This piece closes the top of a small air-operated needle valve and also hangs the valve, about 0.2 kg, in its holder. Taking heights from the body's top face, the body has an M16 x 1 thread going down 8.5 mm and is 18 mm across. A spring 11 mm in diameter pushes up with 31 to 35 N and must bear 1.5 mm below the face; a piston stem 7.5 mm thick, inside the spring, must stop at that same height. The holder above begins at +4, with a 10 mm bore 14 mm deep and a brass-tipped set screw from the side at +11. The valve's height has to be adjustable by 1 mm both ways. Solvent cleaning is frequent; 2,160 a year.

Nearly all of it is round, so the cap is turned from 303 stainless bar in two set-ups, and only the spanner flats are milled.

One pocket does two jobs. At 11.6 mm it centres the 11 mm spring, and its floor, 1.5 mm below the seat, is also the piston's stop. Spring length and needle stroke therefore come from a single turned depth. The thread reaches 7 mm down, with a relief under the flange so that the flange seats fully.

The flange is 3 mm thick and leaves 1 mm to the holder. Above it a 9.96 mm spigot, 14 mm long, slides in the 10 mm bore with 1 mm left at its end. Those two gaps let the valve be set 1 mm higher, and the spigot is long enough to be held 1 mm lower as well. The spigot is plain, so the set screw can grip it at any height or angle. The flats are 15 mm apart.

CAD program (OpenSCAD, mm):

```openscad
/*
Valve cap. Seats the spring and stops the piston; the valve hangs by its spigot.

z counts up from the tip of the dispensing needle, so the body's top face lies at z = 87.
*/

$fn = 96;
eps = 0.01;

SIDES = [-1, 1];
EDGE = 0.4;     // chamfer on the flange's rim
LEAD_IN = 0.5;  // chamfer on the spigot's end
CLAMP_BORE = [10, 105];
BODY_Z = [24, 87];
NECK_D = 18;
CAP_Z = [80, 90];
CAP_THREAD = 16;
CAP_FLATS = 15;
CAP_POCKET = [11.6, 85.5];  // diameter, floor

module block(x0, x1, y0, y1, z0, z1) {
    translate([(x0 + x1) / 2, (y0 + y1) / 2, (z0 + z1) / 2])
        cube([abs(x1 - x0), abs(y1 - y0), abs(z1 - z0)], center = true);
}

// A profile of [radius, z] revolved about z.
module turned(profile) {
    rotate_extrude() polygon(profile);
}

CAP_RELIEF = [CAP_THREAD - 1.5, BODY_Z[1] - 1.5, BODY_Z[1]];  // diameter, start, face
SPIGOT = [CLAMP_BORE[0] - 0.04, CLAMP_BORE[1] - 1];           // diameter, end
CAP_NOSE = [[CAP_THREAD / 2 - 0.7, CAP_Z[0]], [CAP_THREAD / 2, CAP_Z[0] + 0.7]];  // M16 x 1
CAP_UPPER = [
    [NECK_D / 2, CAP_Z[1] - EDGE],
    [NECK_D / 2 - EDGE, CAP_Z[1]],
    [SPIGOT[0] / 2, CAP_Z[1]],
    [SPIGOT[0] / 2, SPIGOT[1] - LEAD_IN],
    [SPIGOT[0] / 2 - LEAD_IN, SPIGOT[1]]
];

module cap() {
    relief = CAP_RELIEF[0];
    start = CAP_RELIEF[1];
    face = CAP_RELIEF[2];
    pocket = CAP_POCKET[0];
    floor_z = CAP_POCKET[1];
    r = NECK_D / 2;

    difference() {
        turned([
            [0, floor_z],
            [pocket / 2, floor_z],
            [pocket / 2, CAP_Z[0]],
            each CAP_NOSE,
            [CAP_THREAD / 2, start],
            [relief / 2, start],
            [relief / 2, face],
            [r, face],
            each CAP_UPPER,
            [0, SPIGOT[1]]
        ]);
        for (s = SIDES)
            block(s * CAP_FLATS / 2, s * (r + eps), -r - eps, r + eps, face - eps, CAP_Z[1] + eps);
    }
}

cap();
```
